- Backs the touch-sensitive rubber edge on the nose of an 82 kg delivery robot.
- Datum: top of the 4 mm steel chassis plate, robot's centre; y forward.
- Plate's nose: straight front at y 376, corners of 128 mm radius centred at x ±97, y 248.
- Rubber edge: 20 mm high, 25 mm deep, self-adhesive on its back. Its front face must lie between y 390 and 410, and it must follow each corner at least 45° round.
- Worst hit: full speed (1.2 m/s) into a wall. That is 59 J. The rubber gives 15 mm and its force rises steadily from nothing, so it peaks at about 2 × 59 / 0.015 = 8 kN, spread over the straight front.
- Room: 22 mm above the plate (a plastic cover's edge is over it), and no closer than 100 mm to the corner centres.
- It can be fixed only from under the plate.
- 600 a year.

The rubber edge needs a smooth, unbroken wall as high as itself. A 20 x 10 mm flat bar in 6063-T6 gives that wall and is thick enough to tap from below, so no brackets are needed.

The bar is bent round both ends to a 120 mm radius at its middle, concentric with the plate's corners. That stretches the outer skin by 5 / 120 = 4 %, which the alloy takes. It runs 52° round each corner. The outer face lies 3 mm inside the plate's edge, and the rubber's front comes to y 398.

Four M5 threads, 13 mm deep, enter from below: two at x ±60 and one in each bend. In an 8 kN hit over the 194 mm straight, the 120 mm between the middle pair sees 41.2 × 120² / 12 = 49,400 N mm. At the drilled section that is about 165 MPa, only just inside the alloy's least yield of 170 MPa.

The part in OpenSCAD (millimetres):

```openscad
// Bumper rail.

$fn = 96;
eps = 0.01;

SIDES = [-1, 1];
PITCH = [[3, 0.5], [4, 0.7], [5, 0.8], [6, 1], [8, 1.25], [10, 1.5]];
TAP_DRILL = [[3, 2.5], [4, 3.3], [5, 4.2], [6, 5], [8, 6.8], [10, 8.5]];

PLATE_W = 450;
PLATE_FRONT = 376;  // its nose carries the bumper's rail
PLATE_FRONT_R = 128;
BUMPER_H = 20;
BUMPER_WRAP = 52;
RAIL_T = 10;
RAIL_R = 120;
RAIL_THREAD = 13;
RAIL_SCREW_X = 60;
RAIL_SCREW_ANGLE = 40;
NOSE_X = PLATE_W / 2 - PLATE_FRONT_R;  // the centre of the right corner
NOSE_Y = PLATE_FRONT - PLATE_FRONT_R;

// A tapped hole from z = 0 down, with its drilled run-out and the drill's point, as a solid to take away.
module blind_thread(d, depth) {
    r = lookup(d, TAP_DRILL) / 2;
    drilled = depth + 4 * lookup(d, PITCH);
    rotate_extrude()
        polygon([
            [0, eps], [d / 2, eps], [d / 2, -depth], [r, -depth],
            [r, -drilled], [0, -drilled - r * tan(31)]
        ]);
}

// A point at that radius in the nose's left (i = -1) or right corner, so many degrees round from straight ahead.
function on_nose(i, radius, angle) =
    [i * (NOSE_X + radius * sin(angle)), NOSE_Y + radius * cos(angle)];

RAIL_SCREWS = [
    for (i = SIDES)
        for (place = [[i * RAIL_SCREW_X, NOSE_Y + RAIL_R], on_nose(i, RAIL_R, RAIL_SCREW_ANGLE)])
            place
];

// The way round the plate's nose at that radius, from side i to the other.
function along_nose(i, radius) = concat(
    [for (a = [BUMPER_WRAP:-1:0]) on_nose(i, radius, a)],
    [for (a = [0:BUMPER_WRAP]) on_nose(-i, radius, a)]
);

module rail() {
    difference() {
        linear_extrude(height = BUMPER_H)
            polygon(concat(
                along_nose(-1, RAIL_R + RAIL_T / 2),
                along_nose(1, RAIL_R - RAIL_T / 2)
            ));
        for (place = RAIL_SCREWS)
            translate(place)
                rotate([180, 0, 0])
                    blind_thread(5, RAIL_THREAD);
    }
}

rail();
```
